Design the magnetic core of a three-phase motor stator for a vacuum pump, 400 a year.

- Duty: 0.19 N m at 30,000 rpm, on 110 V.
- Rotor: a two-pole magnet 30 mm long, 39 mm in diameter over its sleeve. It gives an estimated 0.65 T in the gap. The shaft can drop 0.1 mm off centre and must not touch.
- Housing: an aluminium column of bore radius 42 mm, lowered over the core at 140 °C. The core must stay tight up to 110 °C and carry its heat into the column.
- Spacer sleeves bear on both end faces, from radius 40.5 mm outward.
- A 3 mm square key, centred on radius 42 mm at 0°, lines the core up with its neighbours.
- Cables for other units pass through at radius 37 mm, at 45°, 135°, 225° and 315°, each in a 6 mm tube.
- Wires are laid into the core from the bore.

A two-pole magnet at 30,000 rpm takes the flux through 500 full cycles a second, so solid iron would heat up. The core is laser-cut from 0.2 mm electrical steel and bonded to a stack 28 mm high, which the 30 mm magnet covers at both ends. Laser-cut edges stray by several hundredths of a millimetre, too much for the fit in the column, so the sheets are cut with 0.2 mm to spare on the bore and the outside, and both are ground to size after bonding. The program draws the finished core.

- **Bore:** radius 19.9 mm leaves a 0.4 mm gap, four times the shaft's drop.
- **Slots:** twelve give two per pole and phase. Each is 8 × 6 mm with round ends and a 2 mm mouth for the wires.
- **Teeth:** 6.4 mm at the narrowest. They carry 0.65 × 10.4 / 6.4 = 1.1 T.
- **Yoke:** 13 mm deep, carrying 0.65 × 19.9 / 13 = 1.0 T. The cable holes sit behind teeth, where 9.7 mm of iron remains and the flux rises to about 1.35 T.
- **Outside:** 0.045 mm oversize on the radius. From 20 to 110 °C aluminium outgrows steel by 42 × 11e-6 × 90 = 0.042 mm, so the fit just holds. Only 0.003 mm is to spare, so the outside is ground to the measured bore of its column, 0.045 to 0.055 mm over on the radius. At 140 °C the column has grown by 42 × 23e-6 × 120 = 0.116 mm and still drops over it.

The part in FreeCAD (millimetres):

```python
"""Motor core."""

import FreeCAD as App
import Part
from FreeCAD import Vector

slip = 0.05
core_shrink = 0.045
core_r = 42
motor_h = 28
ducts = (37, 4, 45)
duct_d = 6
key_w = 3
motor_slots = (25, 12, 0)
slot_l = 8
slot_w = 6
slot_mouth = 2
pack_r = 19.5
air_gap = 0.4
keyway_w = key_w + 2 * slip


def keyway(height):
    corner = Vector(core_r - keyway_w / 2, -keyway_w / 2, 0)
    return Part.makeBox(keyway_w, keyway_w, height, corner)


def polar(shape, radius, count, start):
    moved = shape.translated(Vector(radius, 0, 0))
    return [
        moved.rotated(Vector(0, 0, 0), Vector(0, 0, 1), start + i * 360 / count)
        for i in range(count)
    ]


def motor_slot(height):
    r = slot_w / 2
    x = slot_l / 2 - r
    outline = Part.Wire([
        Part.LineSegment(Vector(-x, -r, 0), Vector(x, -r, 0)).toShape(),
        Part.Arc(Vector(x, -r, 0), Vector(x + r, 0, 0), Vector(x, r, 0)).toShape(),
        Part.LineSegment(Vector(x, r, 0), Vector(-x, r, 0)).toShape(),
        Part.Arc(Vector(-x, r, 0), Vector(-x - r, 0, 0), Vector(-x, -r, 0)).toShape(),
    ])
    slot = Part.Face(outline).extrude(Vector(0, 0, height))
    mouth = Part.makeBox(slot_l, slot_mouth, height, Vector(-slot_l, -slot_mouth / 2, 0))
    return slot.fuse(mouth)


stock = 0

core = Part.makeCylinder(core_r + core_shrink + stock, motor_h)
core = core.cut(Part.makeCylinder(pack_r + air_gap - stock, motor_h))
for slot in polar(motor_slot(motor_h), *motor_slots):
    core = core.cut(slot)
for duct in polar(Part.makeCylinder(duct_d / 2, motor_h), *ducts):
    core = core.cut(duct)
core = core.cut(keyway(motor_h))

result = core.removeSplitter()
Part.show(result)
```
